Under the chuck of a wafer saw lies a rotary table with a greased bearing and a worm drive. A cover of 2 mm stainless sheet, which does not turn, keeps the cutting water off it, but the chuck's shaft has to pass through an 88 mm hole in that cover. Design the part that stops water from running in at this hole.

Take the cover's top face as datum, and the shaft's axis as centre. The chuck's underside is 8 mm above the datum. It has a ring groove, 90 mm inside and 106 mm outside diameter, which goes 5 mm further up. The chuck turns through 120° at up to 60° a second, and the part must add no friction to it. About 2 L/min of water with silicon dust flows over the chuck and cover, and the area is rinsed daily. Eighty a year.

A rubbing seal would load the rotary table, so this is a standing wall that the chuck's groove passes over without contact.

The ring is 96 mm inside, 100 mm outside and 11 mm high. It stands round the 88 mm hole, and water lying on the cover would have to rise 11 mm to get over it. Its top reaches 11 − 8 = 3 mm into the groove, so spray from the side has to turn up, over and down again to reach the shaft.

The gaps are 3 mm on each side and 2 mm above. That is enough for a ring pulled slightly out of round by welding to stay clear of the turning chuck.

It is sawn from 304 tube and welded to the cover. The 2 mm wall matches the cover's sheet, so both edges take the weld's heat alike. Pickling afterwards takes off the weld's heat tint, under which the steel would rust, and passivation then restores the surface against the water.

The part in FreeCAD (millimetres):

```python
"""Labyrinth ring."""

import FreeCAD as App
import Part
from FreeCAD import Vector

bore = 96
outside = 100
length = 11

ring = Part.makeCylinder(outside / 2, length)
ring = ring.cut(Part.makeCylinder(bore / 2, length))

result = ring
Part.show(result)
```
